When the rider lets go of a turn-signal knob, this piece must bring the lever back to the middle and out again. The lever turns on a post, our datum. Its tail is a 3 mm round nose, 9 mm in front of the post, which swings 17 degrees each way and can be pushed 4 mm further forward. The piece slides in a case 19.0 mm wide, whose front wall stands 40 mm from the post, in a space 4.0 mm high under a steel cover. Two springs of 2.6 mm diameter bear on that wall, 6 mm either side of the centre line. Each is 12 mm long at rest, where it pushes with 1.9 N, and 8 mm long at full push. Beneath the piece lie a switch carrier and a 3 mm ball, 0.2 mm below its sliding face, which nothing else keeps down. The ball's centre is 36 mm from the post, and a spring presses the ball forward into a notch in the case. The switch is greased but may run dry with age. We make 200,000 switches a year.

One sliding plate with a V can undo both motions: it pushes the nose to the centre and outward at once. It is moulded in acetal, which still slides when the grease has gone.

The V opens 49 degrees to each side. That is steep enough to centre a dry lever, by estimate up to a friction of 0.31, though it makes the knob heavier to move. Its mouth is 8 mm wide, because at 17 degrees the nose touches the flank 3.6 mm off centre. The swing pushes the plate back by 1.9 mm.

The plate is 28.5 mm long and 18.7 mm wide, so it is guided along its sides with 0.15 mm of play each. Its front edge stops 36 mm from the post, which leaves the 4 mm for the push. At 3.85 mm high it almost fills its space, and its flat underside keeps the carrier and ball down. At rest the front edge stands right over the ball's centre and covers only half of it. That holds the ball, as the notch stops it from slipping forward, but the plate mustn't end any nearer to the post.

Two channels, 2.9 mm wide and 8 mm long, hold the springs. Other pockets core the plate over a 0.9 mm floor.

The model, in CadQuery:

```python
"""Return plate. Its V centres the lever and pushes it out again; its underside keeps the carrier and the detent's ball down."""

from math import radians, sin, tan
import cadquery as cq

RIB_DRAFT = 0.6
PUSH = 4
CAM_PIN_D = 3
CAM_R = 9
V_ANGLE = 49
CASE_FRONT = -41.4
CASE_W = 21.8
CASE_WALL = 1.4
LEDGE = 4.8
CASE_TOP = 8.8
RETURN_SEAT, RETURN_PITCH, RETURN_FLOOR = -28, 12, 0.9
SPRINGS = {"return": (0.3, 2.6, 15, 16.8, RETURN_SEAT - CASE_FRONT - CASE_WALL)}


def slope(angle):
    return tan(radians(angle))


def strip(x0, x1, width, y=0, r=0):
    """Makes a rectangular block from x0 to x1, standing on the channels' floor."""
    block = (
        cq.Workplane("XY", origin=((x0 + x1) / 2, y, RETURN_FLOOR))
        .rect(x1 - x0, width)
        .extrude(height)
    )
    return block.edges("|Z").fillet(r) if r else block


apex, front, height = -CAM_R - CAM_PIN_D / 2 / sin(radians(V_ANGLE)), -CAM_R + 1.5, CASE_TOP - LEDGE - 0.15
back, half, mouth = CASE_FRONT + CASE_WALL + PUSH, CASE_W / 2 - CASE_WALL - 0.15, (front - apex) * slope(V_ANGLE)
plate = (
    cq.Workplane("XY")
    .polyline([(back, -half), (front, -half), (front, -mouth), (apex, 0), (front, mouth), (front, half), (back, half)])
    .close()
    .extrude(height, taper=RIB_DRAFT)
)

# the springs' channels, and coring
for side in (-1, 1):
    plate = plate.cut(strip(back - 1, RETURN_SEAT, SPRINGS["return"][1] + 0.3, side * RETURN_PITCH / 2))
plate = plate.cut(strip(RETURN_SEAT + 1.5, apex - 1.5, 2 * half - 3, r=1))
plate = plate.cut(strip(back + 1.5, RETURN_SEAT, 6, r=1))
for side in (-1, 1):
    plate = plate.cut(strip(apex - 3, front - 1.5, 3.4, side * (half - 3.2), 1))

result = plate
```
